This conductor carries the stationary silver tip of a 125 A breaker pole and links it to the magnet coil. From the centre of the tip's underside, the coil's flat bar offers a vertical face 7 mm in front, between 7.8 and 12.8 mm down and from 4 mm left to 1.5 right of centre; a case wall continues the same plane from 4 mm down upward, and a case rib lies 12.55 mm down. The tip is 5 x 5 mm and is pressed down with up to 13 N, and a steel arc runner 8 mm wide must lie flat against the underside, from 3 mm in front of the tip's centre toward the rear. The pole as a whole may lose 10 W, and 400,000 of these are needed each year.

Tip and coil lie on faces at right angles, so the part is a single L of copper strip, 8 mm wide and 2 mm thick. That is 16 mm², or 7.8 A/mm² at 125 A.

The upper leg leaves 0.5 mm behind the tip and 1.5 at each side for the braze. The upright stands against the coil's bar and the case wall, and ends just above the rib, which takes the contact force. It overlaps the bar by 4.7 mm, about 26 mm² of joint.

Brazing leaves copper soft, but the load is small: 13 N at 6 mm from the upright's middle gives 13 x 6 / 5.3 = 15 MPa.

The bend's inner radius is 1.6 mm. The runner begins 2 mm behind the upright, so it still finds a flat underside.

A die blanks and bends it from strip. I leave the copper bare, since tip, runner and coil are all brazed to it.

CAD program (OpenSCAD, mm):

```openscad
// Fixed contact. X points to the front, Y up, and Z = 0 is the middle of the width.
// The centre of the tip's underside is at (21, 44.8, 0).

$fn = 96;

PLATE_X = 26;
PLATE_T = 2;
CONTACT = [21, 46];
TIP_T = 1.2;
CONTACT_W = 8;

PAD_Y = CONTACT.y - TIP_T - PLATE_T / 2;
FOOT_Y = 32.3;
PAD_END_X = CONTACT.x - 3;
BEND_R = 1.6;  // inside the bend

function arc(centre, r, from, to) =
    let (steps = ceil($fn * abs(to - from) / 360))
    [for (i = [0 : steps])
        let (a = from + (to - from) * i / steps)
        centre + r * [cos(a), sin(a)]];

// Sheet t thick, bent a quarter turn left with inner radius r:
// up from the foot, then along the pad toward -X.
module strip(foot, corner, end_x, t, r, width) {
    centre = corner - (r + t / 2) * [1, 1];
    translate([0, 0, -width / 2])
        linear_extrude(width)
            polygon(concat(
                [foot + [t / 2, 0]],
                arc(centre, r + t, 0, 90),
                [[end_x, corner.y + t / 2], [end_x, corner.y - t / 2]],
                arc(centre, r, 90, 0),
                [foot - [t / 2, 0]]
            ));
}

strip(
    foot = [PLATE_X + PLATE_T / 2, FOOT_Y],
    corner = [PLATE_X + PLATE_T / 2, PAD_Y],
    end_x = PAD_END_X,
    t = PLATE_T,
    r = BEND_R,
    width = CONTACT_W
);
```
